The upper half of a wafer pod's door carries a 2 kg cassette and covers the latch. Heights run from the load port's plate, positions from the door's centre. The cassette stands at 20.7 mm; its 7 mm crossbar lies along x and its two rails are 110.6 mm apart. Three port pins, 6.35 mm thick and 16.26 mm high, enter at (±91.69, 116.59) and (0, −115.19) mm, and the door may float 0.8 mm sideways. A flat plate closes the underside at 2.5 mm. Between them a hub with a 10.4 mm bore turns on the centre, and two latch arms press upward with 45 N each, at x = ±65, y = ±125 mm, at 13 mm height. The hub swings 86° and draws the arms in by 7 mm; it needs stops 1.5° past either end, and seats for two leaf springs, 62 mm long and 1.5 mm thick, that hold it there. Thirteen 2.9 mm tapping screws fasten the plate from below. The pod breathes through a 47 mm filter membrane, stuck on the top at (0, 76) mm. Two pins on the door must enter 6.2 mm holes in the cover at (±124.7, −129.4) mm, so that it goes on only one way round. A rubber seal with a foot 2.4 mm thick must be held round the top. The cover's opening is 263 × 272.4 mm. Charge must drain from the cassette to the port. 10,000 are needed a year.

Charge has to pass through this piece, so it is moulded in carbon-filled PC. The walls are 2.5 mm. Ribs 1.5 mm thick and 15.5 mm deep, at x = ±80 and ±110 and y = ±50 and ±116 mm, stiffen the top against the cassette and the arms' upward push; notches let the arms through.

A ledge at 15.5 mm carries the seal. Its slot is 2 mm wide, so the 2.4 mm foot is squeezed by a sixth and needs no glue. The ledge's underside, at 13 mm, is the face the arms rock against.

Four hollow guides on the top leave a 7.3 mm notch for the crossbar and measure 110 mm over their flanks, 0.3 mm a side inside the rails. They are cored from below to keep the wall even. The pin holes are 7.2 mm wide above a 1.2 mm lead-in all round that takes up the door's float. The hub turns on a 10 mm boss in the middle.

CAD program (build123d, mm):

```python
"""Door housing."""

from math import asin, cos, degrees, radians, sin, tan
from build123d import *

DRAFT, RIB_DRAFT = 1, 0.5
PLAY = 0.3  # of moulded running fits


def polar(radius, angle):
    return radius * cos(radians(angle)), radius * sin(radians(angle))


def pair(x, y):
    return [(x, y), (-x, y)]


def four(x, y):
    return pair(x, y) + pair(x, -y)


LONGER = 9.4
DOOR, DOOR_R = 130.7, 13.5  # within the port door, 261.86 x 271.42
SEAT = 20.7  # the cassette stands so high over the port
SWING = 86
OVERRUN = 1.5  # of the hub past each end of the swing, for the port's tolerance
REGISTERS = [*pair(91.69, 116.59), (0, -115.19)]  # registration pins of 6.35 x 16.26
REGISTER_HOLE, REGISTER_D, LEAD_IN = 7.2, 11.5, 1.2
CROSSBAR_W, H_BAR_W = 7, 110.6  # its H-bar: the crossbar, and the room between the two rails
WALL = 3.2
DOME, DOME_R = 128.4, 24  # outside, at the shoulder
RIM_TOP = 23
FRONT_RIBS = (0, 65, 108)
LATCH_X, TIP_PITCH = FRONT_RIBS[1], 15
SILL = 6
BEAD_W = 1.8
SEAL = -WALL + BEAD_W / 2  # the sealing line, from the dome's outside
DECK, LEDGE_Z = SEAL - 7, 15.5  # the edge of the door's deck, and the ledge round it that carries the gasket
FOOT_SLOT, FOOT_SLOT_H, KERB_W = 2, 2.3, 1.3  # squeezes the gasket's foot
FILTER, FILTER_AT, VENT_D, VENT_BAR = (47, 0.3), (0, 76), 39, 2.5
DOOR_WALL, DOOR_RIB, RIB_Z, SLEEVE_Z, SCREW_BOSS_D = 2.5, 1.5, 2.7, 0.3, 6.4
CEILING = SEAT - DOOR_WALL
RIBS_X, RIBS_Y = (80, 110), (50, 116)
DOOR_SCREWS = [(0, 0), *four(RIBS_X[0], RIBS_Y[0]), *four(RIBS_X[1], RIBS_Y[1]), *four(45, RIBS_Y[1])]
CUP_D = 7
CUP_WALL = 2
CUP_TOP = 4.8
KEYS, KEY_D, KEY_TAPER = pair(124.7, -129.4), 5, 5  # orientation pins
GUIDE_W, GUIDE_L, GUIDE_H, GUIDE_LAND, GUIDE_FLARE = 10, 58, 9, 3, 3
GUIDE_X = (H_BAR_W - GUIDE_W) / 2 - PLAY
DISH_D, DISH_DEPTH = 14, 0.5  # in the middle of the deck
CAM_SHUT = 30.5
STROKE = 7
TRACK_W = 4.7
RAMP_W = 2.6
RAMP_R = CAM_SHUT + TRACK_W / 2 + RAMP_W
HUB_R = 37.5
HUB_TOP = 12.5
PIVOT_D = 10
THRUST_D = 24
ARM_T = 3
ARM_RIB_H = 3
STEM_W = 16
TIP_W = 5
TIP_ROOT = 134.5
FORK_W = TIP_PITCH + TIP_W
ROCK = 3
ROCKER_R = 6
FULCRUM = (0, 125, LEDGE_Z - DOOR_WALL - ROCKER_R - 0.05)  # the rockers bear under the ledge
ARM_Z = SILL + (TIP_ROOT - FULCRUM[1]) * tan(radians(ROCK))  # underside of the level arm's web
ARM_TOP = ARM_Z + ARM_T + ARM_RIB_H
RAMP_H = (FULCRUM[1] - RAMP_R) * tan(radians(ROCK))
LUG_W = 6
STOP_D = 6
STOP_R = 41.5
DETENT_DEPTH, DETENT_FLANK = 1.4, 30
LEAF_L, LEAF_T, BUMP_R, LEAF_PRELOAD = 62, 1.5, 2, 0.7
LEAF_X = HUB_R - DETENT_DEPTH + BUMP_R / cos(radians(DETENT_FLANK)) - LEAF_PRELOAD
SMALL_PILOT = 2.6
SUB = Mode.SUBTRACT


def drafted(sketch, wide, narrow, angle=DRAFT):
    """The sketch at height wide, drawn in by the draft toward height narrow."""
    prisms = [Solid.extrude_taper(face, face.normal_at() * abs(narrow - wide), angle) for face in sketch.faces()]
    return Pos(0, 0, wide) * Part([p if p.center().Z * (narrow - wide) > 0 else p.mirror(Plane.XY) for p in prisms])


def peg(d, wide, narrow, angle=DRAFT):
    with BuildSketch() as plan:
        Circle(d / 2)
    return drafted(plan.sketch, wide, narrow, angle)


def block(length, width, wide, narrow, angle=RIB_DRAFT):
    with BuildSketch() as plan:
        Rectangle(length, width)
    return drafted(plan.sketch, wide, narrow, angle)


def outline(half, radius, grow=0):
    with BuildSketch() as plan:
        RectangleRounded(2 * (half + grow), 2 * (half + grow) + LONGER, radius + grow)
    return plan.sketch


def band(inner, outer, wide, narrow, angle=DRAFT):
    """A ring that runs parallel with the dome's foot, from inner to outer outside it."""
    shrink = abs(narrow - wide) * tan(radians(angle))
    with BuildPart() as ring:
        add(drafted(outline(DOME, DOME_R, outer), wide, narrow, angle))
        add(drafted(outline(DOME, DOME_R, inner + shrink), narrow, wide, angle), mode=SUB)
    return ring.part


def latch_ways():
    """The notches in the housing's ribs and wall that guide the latch arms and give them room to rock."""
    with BuildPart() as ways:
        with Locations((0, RIBS_Y[0]), (0, -RIBS_Y[0])):
            add(block(STEM_W + 2 * PLAY, 6, DOOR_WALL, ARM_TOP + RAMP_H))
        for y, top in ((RIBS_Y[1], ARM_TOP + 1), (DOOR + LONGER / 2 - 1, ARM_Z + ARM_T + 0.6)):
            with Locations(four(LATCH_X, y)):
                add(block(FORK_W + 4 * PLAY, 6, DOOR_WALL, top))
    return ways.part


def guides(inset):
    """The cassette's guides, or with inset = DOOR_WALL their cores. The H-bar's crossbar drops into the notches, and its rails over the outer flanks."""
    low, top = SEAT - 2 * inset, SEAT + GUIDE_H - inset
    with BuildPart() as guide:
        with BuildSketch(Plane.YZ):
            near, far = (CROSSBAR_W + PLAY) / 2 + inset, GUIDE_L / 2 - inset
            Polygon((near, low), (far, low), (far - GUIDE_FLARE, top), (near + GUIDE_FLARE, top), (near + 0.1, SEAT + GUIDE_LAND), align=None)
        extrude(amount=GUIDE_X + GUIDE_W)
        with BuildSketch(Plane.XZ):
            near, far = GUIDE_X - GUIDE_W / 2 + inset, GUIDE_X + GUIDE_W / 2 - inset
            Polygon((near, low), (far, low), (far - 0.1, SEAT + GUIDE_LAND), (far - GUIDE_FLARE + inset / 2, top), (near + 0.5, top), align=None)
        extrude(amount=GUIDE_L, both=True, mode=Mode.INTERSECT)
        mirror(about=Plane.XZ)
        mirror(about=Plane.YZ)
    return guide.part


stop_angle = 90 - SWING / 2 - OVERRUN - degrees(asin((LUG_W + STOP_D) / 2 / STOP_R))
seat_x = LEAF_X + LEAF_T / 2 - 0.1  # the detent springs bear on the outer sides of their seats
with BuildPart() as inside:
    with Locations([at for x in RIBS_X for at in pair(x, 0)]):
        add(block(DOOR_RIB, 3 * DOOR, CEILING, RIB_Z))
    with Locations([(0, side * y) for y in RIBS_Y for side in (1, -1)]):
        add(block(3 * DOOR, DOOR_RIB, CEILING, RIB_Z))
    with Locations(DOOR_SCREWS):
        add(peg(SCREW_BOSS_D, CEILING, CUP_TOP, RIB_DRAFT))
        add(peg(CUP_D + 2 * (CUP_WALL + PLAY), DOOR_WALL, CUP_TOP), mode=SUB)
    with Locations(REGISTERS):
        add(peg(REGISTER_D, CEILING, SLEEVE_Z, RIB_DRAFT))
    add(peg(THRUST_D, CEILING, HUB_TOP + PLAY))  # the hub's thrust ring and pivot
    add(peg(THRUST_D - 2 * DOOR_RIB, HUB_TOP, CEILING), mode=SUB)
    add(peg(PIVOT_D + 0.1, CEILING, CUP_TOP, RIB_DRAFT))
    with Locations(four(*polar(STOP_R, stop_angle))):
        add(peg(STOP_D + 0.2, CEILING, RIB_Z, RIB_DRAFT))
        add(peg(STOP_D / 2, RIB_Z, CEILING, RIB_DRAFT), mode=SUB)
    with Locations(four(seat_x, LEAF_L / 2 - 0.5)):
        add(block(LEAF_T + PLAY + 3, 5, CEILING, RIB_Z))
    with Locations(pair(seat_x, 0)):
        add(block(LEAF_T + PLAY + 0.2, LEAF_L + 2 * PLAY, RIB_Z, CEILING), mode=SUB)
with BuildPart() as room:
    add(drafted(outline(DOOR, DOOR_R, -DOOR_WALL), DOOR_WALL, LEDGE_Z - DOOR_WALL))
    add(drafted(outline(DOME, DOME_R, DECK - DOOR_WALL), LEDGE_Z - DOOR_WALL, CEILING))
with BuildSketch() as vent:
    Circle(VENT_D / 2)
    for turn in (0, 90):
        Rectangle(2 * VENT_D, VENT_BAR, rotation=turn, mode=SUB)
with BuildPart() as housing:
    add(drafted(outline(DOOR, DOOR_R), DOOR_WALL, LEDGE_Z))
    chamfer(housing.edges().group_by(Axis.Z)[-1], 0.8)
    add(drafted(outline(DOME, DOME_R, DECK), LEDGE_Z, SEAT))
    fillet(housing.edges().group_by(Axis.Z)[-1], 0.8)
    add(band(DECK + FOOT_SLOT, DECK + FOOT_SLOT + KERB_W, LEDGE_Z, LEDGE_Z + FOOT_SLOT_H, RIB_DRAFT))
    with Locations(KEYS):
        add(peg(KEY_D, LEDGE_Z, RIM_TOP, KEY_TAPER))
    add(guides(0))
    add([room.part, guides(DOOR_WALL), peg(DISH_D, SEAT, SEAT - DISH_DEPTH, 45)], mode=SUB)
    add(inside.part & (room.part + block(2 * DOOR, 2 * DOOR, DOOR_WALL, 0)))
    add(latch_ways(), mode=SUB)
    with Locations(four(LATCH_X, RIBS_Y[1] + STROKE / 2)):  # ribs carry the ledge's underside on over the drawn-in rockers
        add(block(DOOR_RIB, STROKE, CEILING, LEDGE_Z - DOOR_WALL))
    with Locations(DOOR_SCREWS):
        add(peg(SMALL_PILOT, CUP_TOP, CEILING, RIB_DRAFT), mode=SUB)
    with Locations(REGISTERS):
        add([peg(REGISTER_HOLE, 0, CEILING, RIB_DRAFT), peg(REGISTER_HOLE + 2 * LEAD_IN, SLEEVE_Z, SLEEVE_Z + 3, 30)], mode=SUB)
    with Locations(FILTER_AT):
        add([peg(FILTER[0] + 1, SEAT, SEAT - FILTER[1]), drafted(vent.sketch, CEILING, SEAT)], mode=SUB)

result = housing.part
```
